This half-case holds a robot's track sprocket out in front of a fixed tube and encloses its drive belt.

Datum: the tube's axis, in the belt's middle plane, where a cover closes the case. x points to the sprocket; depths run from that plane.

- Tube: 35.84 mm across, end face at depth 14. Six M3 threads (30°, 90° and so on) and two 3 mm dowels (0°, 180°) on a 28 mm circle; a 12 mm shaft passes.
- Sprocket shaft at x = 99: bearing 12 × 24 × 6 at depths 9 to 15, floating 0.1; then a 12 × 24 × 5 seal.
- Sprocket hub from depth 22, its rim, 104.6 mm across, from 17. Round the sprocket the track's horns pass 42 mm from the shaft's axis.
- A suspension arm turns on the tube. The 42 mm flange of its bush runs against the case, from depth 16.15. Its plate lies at depths 19 to 23, within 23.5 mm of the tube's axis on the sprocket's side; on the far side its web passes 33 mm from that axis.
- Belt: 15 wide, outer radius 26.6 at the sprocket; 28 mm flanges at the tube.
- 26 mm tightening roller, eccentric by 1.5, on an M4 screw at (37.5, 16.3) on one side of the robot and (37.5, -16.3) on the other; seat at depth 10.5.
- Sprocket shaft: 220 N from the track, up to 350 N toward the tube from the belt. Submersible.
- One each side, 200 a year.

Bearing, seal and tube seats must stay in line, so I mill the case from 6061-T6 and anodise it: the open side first, then the outside.

It is 16 mm deep with 2 mm walls. The floor is 5.5 mm thick at the tube and 2 mm in the well round the sprocket shaft. A 30 mm boss carries bearing and seal with a 0.9 mm lip between them. It ends at depth 21, 1 mm short of the hub.

The tube sits 2 mm deep in the floor, on an O-ring, held by six countersunk M3 screws. At worst the dowels take 220 × 99 / 28 = 778 N each. On 3 × 3.5 mm of aluminium that is 74 MPa.

Both roller positions have a blind M4 thread in an outside boss, so one part serves left and right and lets no water in. Six tapped ears and two dowels hold the cover.

The part in CadQuery (millimetres):

```python
"""Belt case. The origin is on the tube's axis in the outside face, at depth 16; z runs toward the cover, so depth = 16 - z."""

import math
import cadquery as cq


def polar(centre, radius, angle):
    return (centre[0] + radius * math.cos(math.radians(angle)), centre[1] + radius * math.sin(math.radians(angle)))


def heading(a, b):
    return math.degrees(math.atan2(b[1] - a[1], b[0] - a[0]))


def ring_of(radius, count, start=0):
    return [polar((0, 0), radius, start + 360 * k / count) for k in range(count)]


PITCH = {3: 0.5, 4: 0.7, 6: 1}  # ISO metric coarse
TAP_DRILL = {3: 2.5, 4: 3.3, 6: 5}
CLEAR = {3: 3.4, 4: 4.5, 6: 6.6}
SINK = 2.24  # ISO 10642 head over the thread's diameter
LEAD = 0.4  # lead-in chamfer
SLIP = 0.02  # a locating fit, added to the hole; the hole of a pressed dowel is this much under size
RUN = 0.16  # the tube is this much under TUBE_D, as the arm's bush turns on it
JOURNAL_SLIP = 0.01
DOWEL = (3, 8)
DOWEL_SUNK = 4.5
SHAFT_BEARING = (12, 24, 6)
SPROCKET_SEAL = (12, 24, 5)
CASE_SEAT_D = SHAFT_BEARING[1] + JOURNAL_SLIP
BELT_CENTRES = 99
JOCKEY_AT, JOCKEY_D, THROW = (36, 16.3), 26, 1.5  # the roller on the belt's back; its eccentric gives or takes 1 mm of belt
CASE_U, CASE_FLOOR, CASE_WALL, CASE_ROOM, CASE_SEAT_T, EAR_R = 16, 2, 2, (19.5, 28.5), 5.5, 4.2
CASE_BOSS_D = 30
CASE_HOLE_D = 16
LIP_D = 21
TUBE_D = 36
TUBE_END_SCREWS = ring_of(14, 6, 30)
TUBE_END_DOWELS = ring_of(14, 2)
END_RING, END_GROOVE = (33, 1), (1.4, 0.75)
TUBE_SUNK = 2
LIP_T = 1


def tangents(loop):
    """For circles (centre, radius) taken anticlockwise: the outward direction of the straight that leaves each."""
    return [heading(a, b) - math.degrees(math.acos((r - q) / math.dist(a, b))) for (a, r), (b, q) in zip(loop, loop[1:] + loop[:1])]


def wrap(loop, grow=0, z=0):
    """The outline of a band drawn taut round the circles, at height z."""
    ways = tangents(loop)
    outline = cq.Workplane("XY", origin=(0, 0, z)).moveTo(*polar(loop[0][0], loop[0][1] + grow, ways[-1]))
    for k, (centre, radius) in enumerate(loop):
        after, next_radius = loop[(k + 1) % len(loop)]
        turn = (ways[k] - ways[k - 1]) % 360
        outline = outline.threePointArc(
            polar(centre, radius + grow, ways[k] - turn / 2), polar(centre, radius + grow, ways[k])
        ).lineTo(*polar(after, next_radius + grow, ways[k]))
    return outline.close()


def drill_depth(size, depth):
    return depth + 2 * PITCH[size]


def tapped(body, points, z, size, depth):
    """Blind threads with the drilled room under them, going down from z."""
    return at_height(body, z).pushPoints(points).cboreHole(TAP_DRILL[size], size, depth, drill_depth(size, depth))


def dowel_hole(body, points, z, d, depth=DOWEL_SUNK + 0.5, spare=1):
    """Blind reamed holes with the drilled room under them, going down from z."""
    return at_height(body, z).pushPoints(points).cboreHole(round(d) - 0.2, d, depth, depth + spare)


def at_height(body, z):
    return body.copyWorkplane(cq.Workplane("XY", origin=(0, 0, z)))


def lead_in(d, mouth, inward, size=LEAD):
    """The chamfer in the mouth of a seat."""
    return cq.Workplane(obj=cq.Solid.makeCone(d / 2 + size, d / 2, size, cq.Vector(*mouth), cq.Vector(0, 0, inward)))


BEARING_U = CASE_U - LIP_T - SHAFT_BEARING[2]
JOCKEY_ROOM = JOCKEY_D / 2 + THROW + 1
JOCKEY_SEATS = [(JOCKEY_AT[0] + THROW, s * JOCKEY_AT[1]) for s in (-1, 1)]  # one for the robot's left, one for its right
CASE_LOOP = [((0, 0), CASE_ROOM[0]), (JOCKEY_SEATS[0], JOCKEY_ROOM), ((BELT_CENTRES, 0), CASE_ROOM[1]), (JOCKEY_SEATS[1], JOCKEY_ROOM)]
CASE_WELL = [((70, 0), 24), CASE_LOOP[2]]
CASE_MIDDLE = ((BELT_CENTRES / 2, 0), 31)
CASE_EARS = [polar(centre, radius + 3, s * way) for (centre, radius), way in ((CASE_LOOP[0], 130), (CASE_MIDDLE, 90), (CASE_LOOP[2], 50)) for s in (-1, 1)]
CASE_DOWELS = [polar(centre, radius + 3, way) for (centre, radius), way in zip(CASE_LOOP[::2], (180, 0))]
CASE_BOSS_H, CASE_SEAT_L, CASE_THREAD = CASE_U - BEARING_U, SHAFT_BEARING[2] + 0.1, (3, 10)
TUBE_SEAT_D, JOCKEY_BOSS_D, JOCKEY_THREAD = TUBE_D - RUN + SLIP, 10, (4, 7.5)


def eared(loop, ears):
    """The walled block with its ears, blended in their inside corners."""
    body = wrap(loop, CASE_WALL).extrude(CASE_U)
    for x, y in ears:
        # each ear's seam faces the middle of the case, inside the block
        plane = cq.Plane(origin=(x, y, 0), xDir=(CASE_MIDDLE[0][0] - x, -y, 0), normal=(0, 0, 1))
        body = body.union(cq.Workplane(plane).circle(EAR_R).extrude(CASE_U))

    def in_corner(edge):
        c = edge.Center()
        return any(abs(math.dist(ear, (c.x, c.y)) - EAR_R) < 1e-4 for ear in ears)

    return body.edges("|Z").filter(in_corner).fillet(3.5)


def case_half(dowel_d, well):
    """The halves meet on liquid gasket, lined up by two dowels. Each has a bearing inside its lip and a shaft seal outside."""
    half = (
        eared(CASE_LOOP, CASE_EARS + CASE_DOWELS)
        .cut(wrap(CASE_LOOP, z=CASE_SEAT_T).extrude(CASE_U))
        .cut(wrap(well, -0.5, CASE_FLOOR).extrude(CASE_U))
    )
    outside = cq.Workplane("XY", origin=(BELT_CENTRES, 0, -SPROCKET_SEAL[2]))
    half = half.union(outside.circle(CASE_BOSS_D / 2).extrude(CASE_BOSS_H + SPROCKET_SEAL[2]))
    half = (
        at_height(half, CASE_BOSS_H)
        .pushPoints([(BELT_CENTRES, 0)])
        .cboreHole(LIP_D, CASE_SEAT_D, CASE_SEAT_L)
        .cut(lead_in(CASE_SEAT_D, (BELT_CENTRES, 0, CASE_BOSS_H), -1))
    )
    seal_seat = (
        cq.Workplane("XY", origin=(BELT_CENTRES, 0, -SPROCKET_SEAL[2]))
        .circle(SPROCKET_SEAL[1] / 2)
        .extrude(SPROCKET_SEAL[2])
    )
    half = half.cut(seal_seat).cut(lead_in(SPROCKET_SEAL[1], (BELT_CENTRES, 0, -SPROCKET_SEAL[2]), 1))
    return dowel_hole(half, CASE_DOWELS, CASE_U, dowel_d)


case = case_half(DOWEL[0] - SLIP, CASE_WELL)

# the tube's seat, with the O-ring's groove in its floor
case = case.cut(cq.Workplane("XY").circle(TUBE_SEAT_D / 2).extrude(TUBE_SUNK)).cut(lead_in(TUBE_SEAT_D, (0, 0, 0), 1))
case = case.cut(
    cq.Workplane("XY", origin=(0, 0, TUBE_SUNK))
    .circle((sum(END_RING) + END_GROOVE[0]) / 2)
    .circle((sum(END_RING) - END_GROOVE[0]) / 2)
    .extrude(END_GROOVE[1])
)
case = at_height(case, CASE_SEAT_T).pushPoints([(0, 0)]).hole(CASE_HOLE_D)
case = at_height(case, CASE_SEAT_T).pushPoints(TUBE_END_DOWELS).hole(DOWEL[0] + SLIP)
case = at_height(case, CASE_SEAT_T).pushPoints(TUBE_END_SCREWS).cskHole(CLEAR[3], 3 * SINK, 90, CASE_SEAT_T)

# the jockey's bosses
case = case.union(cq.Workplane("XY").pushPoints(JOCKEY_SEATS).circle(JOCKEY_BOSS_D / 2).extrude(-SPROCKET_SEAL[2]))
case = tapped(case, JOCKEY_SEATS, CASE_SEAT_T, *JOCKEY_THREAD)
case = tapped(case, CASE_EARS, CASE_U, *CASE_THREAD)

result = case
```
